- Skin of the small lug to which a pulling strip is riveted, in a jumping microrobot. Two skins with a film between them make the lug.
- Datum: the lug's root, just past its fold from a post 1.0 wide.
- Epoxy locks that fold and covers the first 0.4 mm of one face.
- The rivet fills a 0.35 hole. Its tail, 0.6 in diameter, must lie flat on the same face as the epoxy.
- The strip's pad, 0.8 square, lies on the other face, centred on the rivet.
- The strip pulls towards the lug's free end: 57 mN in use, 0.1 N as proof.
- Before folding, the lug lies in a window 1.3 wide, with 1.27 mm from its root to the window's end.
- Air to 100 °C; 20 skins a year.

The rivet's tail and the epoxy share one face, and that places the hole. Its centre is 0.7 mm from the root: 0.4 mm of epoxy plus the tail's 0.3 mm radius.

The lug is 1.0 mm long, which leaves 0.125 mm between hole and tip, on the side towards which the strip pulls. Counting only the 0.05 mm of hard skin in the two layers, the proof load shears the tip at 0.1 / (2 × 0.125 × 0.05) = 8 MPa. A longer lug would take up the 0.27 mm left for the cut at the window's end.

It is 1.0 mm wide, like the post, and its free corners are rounded by 0.3 mm.

The material is phenolic laminate, 0.025 mm with 0.0125 mm of adhesive. Hole, sides and tip are laser cut in the pressed panel, so the holes in skins and film stay in line. The root edge is cut before pressing, through glass and adhesive only, because the film runs on there as the fold.

CAD program (CadQuery, mm):

```python
"""Lug plate."""

import cadquery as cq

GLASS = 0.025
ADHESIVE = 0.0125  # acrylic sheet, tacked to the glass and cut with it, so that the fold gaps stay free of glue
FLAP_WIDTH = 1
LUG_LENGTH = 1
LUG_CORNER = 0.3
RIVET_Y = 0.7  # along the lug
RIVET_HOLE = 0.35
PLATE = GLASS + ADHESIVE

plate = (
    cq.Workplane("XY")
    .box(FLAP_WIDTH, LUG_LENGTH, PLATE, centered=(True, False, False))
    .edges("|Z and >Y")
    .fillet(LUG_CORNER)
    .cut(cq.Workplane("XY").center(0, RIVET_Y).circle(RIVET_HOLE / 2).extrude(PLATE))
)

result = plate
```
